A planing rescue boat throws water up its sides unless something at the edge of the bottom turns it down. That is this part's job, one on each side.

- The bottom plate rises outward at 23 degrees and ends at the chine, 900 mm from the centreline.
- The chine runs straight from the transom to 3,820 mm forward; beyond that the hull curves in.
- The part must stay inboard of the chine, so that it doesn't catch on a quay.
- At 25 knots the water can press on it with up to 85 kPa.
- It joins a welded aluminium hull, in sea water, and must not trap water behind it.
- 60 a year.

To turn spray down, the part needs a level underside below a plate that slopes at 23 degrees. A solid wedge does that: 55 mm wide, with a height of 55 × tan 23° = 23.3 mm at its outer edge. Its sloping face lies flat on the hull, so water pressure goes straight into the plate and no hollow is left behind. The weld must run unbroken all round, across both ends too, or sea water will creep in between the two faces.

A folded strip would need only one bend, as the hull closes the third side, but it would enclose a space. Sixty rails of 3,820 mm are about 230 m, or 400 kg, of one simple section, enough for a small extrusion order. I take 6063-T6, which extrudes cleanly and welds.

Each length is only sawn. Both ends are cut at 60 degrees, so the thick outer edge stops 95 mm short of the thin inner one. The rail therefore begins and ends gradually in the flow.

The model, in build123d:

```python
"""Chine rail, drawn from the middle of its thin inner edge: x outboard, y up, z along the boat.

On the hull that edge lies 838 from the centreline and runs from the transom to 3820 forward.
"""

import math
from build123d import *

DEADRISE = 23
RAIL_W, RAIL_MITRE = 55, 60
CHINE_RAIL = (838, 0, 3820)


def tan(a):
    return math.tan(math.radians(a))


RAIL_SECTION = [(0, 0), (RAIL_W, 0), (RAIL_W, RAIL_W * tan(DEADRISE))]
rail = CHINE_RAIL

half, taper = (rail[2] - rail[1]) / 2, RAIL_W * tan(RAIL_MITRE)
with BuildPart() as bar:
    with BuildSketch():
        Polygon(*RAIL_SECTION, align=None)
    extrude(amount=half, both=True)
    with BuildSketch(Plane.XZ):
        Polygon((0, -half), (RAIL_W, taper - half), (RAIL_W, half - taper), (0, half), align=None)
    extrude(amount=RAIL_W, both=True, mode=Mode.INTERSECT)

result = bar.part
```
